A window for the moving bumper of a round floor robot. Infrared lamps and detectors look out through it at 0, ±31 and ±54° from straight ahead; people shouldn't see them.

- Bumper: a round wall, 151 mm in outer radius at a height of 70.2 mm and leaning inward by 0.6° below that; 2.3 to 2.6 mm thick at the window.
- Opening: from 51 to 65 mm above the floor, and 131 mm to each side of the centreline. Its end faces run straight back, parallel to the driving direction.
- Outside, the window should be flush, so that nothing catches on furniture.
- Behind the bumper's wall, 2 mm stay free at the nose when the bumper is pushed right back.
- It must not fall out when furniture knocks it.
- 60,000 a year.

Tinted polycarbonate looks black, passes infrared and takes knocks, and moulding gives the curve in one shot.

The pane fills the opening and ends flush with the bumper's face. Behind it a flange, about 1.1 mm thick, reaches 2 mm past the opening above and below, and about 2.5 mm at the ends. A knock from outside pushes this flange off the wall, and nothing but its glue holds it there, so the glue gets the whole rim, a band more than half a metre long. The flange uses 1.1 of the 2 mm that are free behind the wall.

The window goes in from behind. Its ends therefore lean by 1.7°, narrower toward the front, and its upper and lower edges taper from 0.05 mm of play at the back to 0.25 mm at the face. Pane and flange together are about 3.6 mm thick. Both follow the bumper's circle, so the thickness is the same in front of every sensor.

The part in CadQuery (millimetres):

```python
"""Bumper window. The origin is the robot's centre, on the floor; the nose points to -y, and the bumper's circle is centred 1.5 ahead of the origin."""

import math
import cadquery as cq

DRAFT = 0.6
RADIUS = 151
HEIGHT = 75.2
EDGE_R = 5
BUMPER_AT = (0, -1.5)
BUMPER_Z = 17.7
BUMPER_IN = 148.8
WINDOW_X, WINDOW_Z = 131, (51, 65)  # infrared window


def lean(height, angle=DRAFT):
    """How far a drafted wall moves over that height."""
    return height * math.tan(math.radians(angle))


def turned(profile, at=(0, 0)):
    """A profile in (radius, z), revolved about the vertical through that point."""
    return cq.Workplane("XZ", origin=(*at, 0)).polyline(profile).close().revolve(360, (0, 0, 0), (0, 1, 0))


def bumper_face(z, inside=False):
    """The radius of the bumper's wall at that height."""
    return BUMPER_IN - lean(z - BUMPER_Z) if inside else RADIUS - lean(HEIGHT - EDGE_R - z)


def between(x):
    corners = [(x - 3, -170), (x + 0.3, -60), (-x - 0.3, -60), (-x + 3, -170)]
    return cq.Workplane("XY").polyline(corners).close().extrude(HEIGHT)


z0, z1 = WINDOW_Z
pane = [(bumper_face(z0, True) - 0.5, z0 + 0.05), (bumper_face(z0), z0 + 0.25), (bumper_face(z1), z1 - 0.25), (bumper_face(z1, True) - 0.5, z1 - 0.05)]
flange = [(bumper_face(z, True) - t, z) for z, t in ((z0 - 2, 1.1), (z0 - 2, 0.03), (z1 + 2, 0.03), (z1 + 2, 1.1))]

window = turned(pane, BUMPER_AT).intersect(between(WINDOW_X - 0.2))
window = window.union(turned(flange, BUMPER_AT).intersect(between(WINDOW_X + 2.5)))

result = window
```
